An elbow joint's reducer must drive the next link of a robot arm. This flange connects them. Heights count from the joint's parting plane.

- Reducer: rotating hub 38 mm across, end face at 15.5 mm, with six M4 threads on a 27 mm circle from 0° and two 4 mm dowels at 30° and 150° on it. Its fixed nose, 49 mm across, stands up to 13 mm around the hub.
- Link: slides over with a 62 mm bore, 14 mm deep, that narrows to 56 mm beyond. Six M4 screws come in radially, as far as 25.7 mm from the axis, at 72, 94, 168, 192, 266 and 288°, and a removable 5 mm dowel at 130°, all at 8.5 mm.
- A 10 mm wire tube stands on the axis up to 19.5 mm.
- Peak torque: 54 Nm.
- One per arm, 120 a year.

The fixed nose stands inside the link's bore, so a flat disc would have to sit on top of it and lengthen the joint. A hat shape goes round it: a skirt 61.96 mm outside and 50 mm inside, which clears the nose by 0.5 mm, under a web that reaches 19.5 mm.

It is turned from 6061-T6 bar, because hub recess and skirt must run true to each other. The 38.04 mm recess, 1.5 mm deep, centres the flange on the hub and leaves 4 mm of web above it.

That web is the tightest place. The hub's two dowels stand 120° apart, so 27 × sin 60° = 23.4 mm from each other. If they carried the peak alone, each would take 54 / 0.0234 = 2,310 N on 4 × 4 mm, or 144 MPa, about half of the 275 MPa at which 6061-T6 yields. The six screws add friction.

The skirt's 6 mm wall is tapped right through. The radial M4 screws end 0.7 mm short of its inside, clear of the nose, and hold in 5.3 mm of thread, or 1.3 diameters. Above 14 mm the flange steps in to 54 mm to pass the link's narrower throat, and a 14 mm bore clears the wire tube.

The model, in FreeCAD:

```python
"""Output flange 17."""

import math
import FreeCAD as App
import Part
from FreeCAD import Vector

Z = Vector(0, 0, 1)


def drilled(points, along, d, depth):
    # each cutter starts 1 mm outside the surface
    return [Part.makeCylinder(d / 2, depth + 1, p - along, along) for p in points]


def polar(r, angle, z=0):
    return Vector(r * math.cos(math.radians(angle)), r * math.sin(math.radians(angle)), z)


def circle_of(count, pcd, z=0, start=0):
    return [polar(pcd / 2, start + 360 * k / count, z) for k in range(count)]


def lathe(profile):
    """A solid of revolution about z, from (radius, z) corners."""
    points = [Vector(r, 0, z) for r, z in profile]
    face = Part.Face(Part.makePolygon(points + points[:1]))
    return face.revolve(Vector(0, 0, 0), Z, 360)


SLIP = 0.04
TIGHT = 0.02
EDGE = 0.5
CASE, RISE, HUB, HUB_PCD, HUB_SCREW, HUB_SCREW_CLEAR = 62, 14, 38, 27, 4, 4.5
HUB_RISE = 1.5
FLANGE_BORE, FLANGE_HEIGHT, FLANGE_WEB, FLANGE_SKIRT, CROWN_STEP = 7, 14, 5.5, 6, 4
RADIAL_Z, RADIAL_ANGLES, RADIAL_SCREW = 8.5, (72, 94, 168, 192, 266, 288), 4
LINK_DOWEL, LINK_DOWEL_ANGLE = 5, 130

r = (CASE - SLIP) / 2
hub_r = (HUB + SLIP) / 2
skirt = CASE / 2 - FLANGE_SKIRT
crown = CASE / 2 - CROWN_STEP
top = RISE + FLANGE_WEB

profile = [
    (FLANGE_BORE, RISE + HUB_RISE),
    (hub_r, RISE + HUB_RISE),
    (hub_r, RISE),
    (skirt, RISE),
    (skirt, 0),
    (r, 0),
    (r, FLANGE_HEIGHT - EDGE),
    (r - EDGE, FLANGE_HEIGHT),
    (crown, FLANGE_HEIGHT),
    (crown, top - EDGE),
    (crown - EDGE, top),
    (FLANGE_BORE, top),
]

hub_screws = circle_of(6, HUB_PCD, top)
hub_dowels = [polar(HUB_PCD / 2, a, top) for a in (30, 150)]

holes = drilled(hub_screws, -Z, HUB_SCREW_CLEAR, FLANGE_WEB)
holes += drilled(hub_dowels, -Z, HUB_SCREW + TIGHT, FLANGE_WEB)
for a in RADIAL_ANGLES:
    holes += drilled([polar(r, a, RADIAL_Z)], polar(-1, a), RADIAL_SCREW, FLANGE_SKIRT + 2)
holes += drilled([polar(r, LINK_DOWEL_ANGLE, RADIAL_Z)], polar(-1, LINK_DOWEL_ANGLE), LINK_DOWEL + TIGHT, FLANGE_SKIRT + 2)

result = lathe(profile).cut(holes)
Part.show(result)
```
